Four nuts in the T-slots of a 100 mm rotary table hold down the plate that carries its chuck. The slots are too shallow for standard nuts. Depths are from the table's top face.

- Slot: throat 8 mm wide down to 6.7 mm, then a space 13 mm wide down to 11.7 mm.
- Slots are open at the table's rim. The inner end is round in both widths, about a centre 18 mm from the table's axis.
- Each nut must reach a screw 22 mm from the axis.
- Screws are M5, and their tips end 9 mm deep. The plate lies on the table's face.
- The nut must not turn as its screw is tightened.
- Pull on one nut: 560 N from drilling (500 N x 68 mm / 61 mm), plus 760 N to hold 10 N m by friction (10 / (0.15 x 0.022 x 4)).
- Chips and coolant collect in the slots.
- 6,000 a year.

Thread length is the difficulty in so shallow a slot. The head fits under the lips, and the screw's tip passes them by only 2.3 mm. So the nut has a neck that rises 4 mm into the throat. That gives 6.3 mm of M5 thread, and the neck still stops 2.7 mm below the table's face, clear of the plate.

The neck is 7.6 mm wide in the 8 mm throat, which also keeps the nut from turning. The head is 12.2 x 4.5 mm in a space of 13 x 5 mm, loose enough to slide past a little dirt.

Length is limited by the slot's round end. At 10 mm, a nut centred 22 mm out just fits; at 11 mm the corners of its neck would jam.

The shoulders bear on 2 x 2.1 x 10 = 42 mm² of lip, so 1.3 kN presses at about 31 MPa. C45 carries that easily. The nuts are milled from square bar, tapped, tumbled and blackened.

The model, in build123d:

```python
"""T-nut. Its shoulders bear on z = 0."""

from build123d import *

THROAT = 8
HEAD_ROOM = 13
TNUT_M = 5
TNUT_L = 10
TNUT_HEAD = 4.5
TNUT_H = 8.5
TNUT_PLAY = 0.4
TNUT_W, TNUT_NECK = HEAD_ROOM - 2 * TNUT_PLAY, THROAT - TNUT_PLAY
UP = (Align.CENTER, Align.CENTER, Align.MIN)

with BuildPart() as part:
    with Locations((0, 0, -TNUT_HEAD)):
        Box(TNUT_L, TNUT_W, TNUT_HEAD, align=UP)
        Box(TNUT_L, TNUT_NECK, TNUT_H, align=UP)
    Hole(TNUT_M / 2)

result = part.part
```
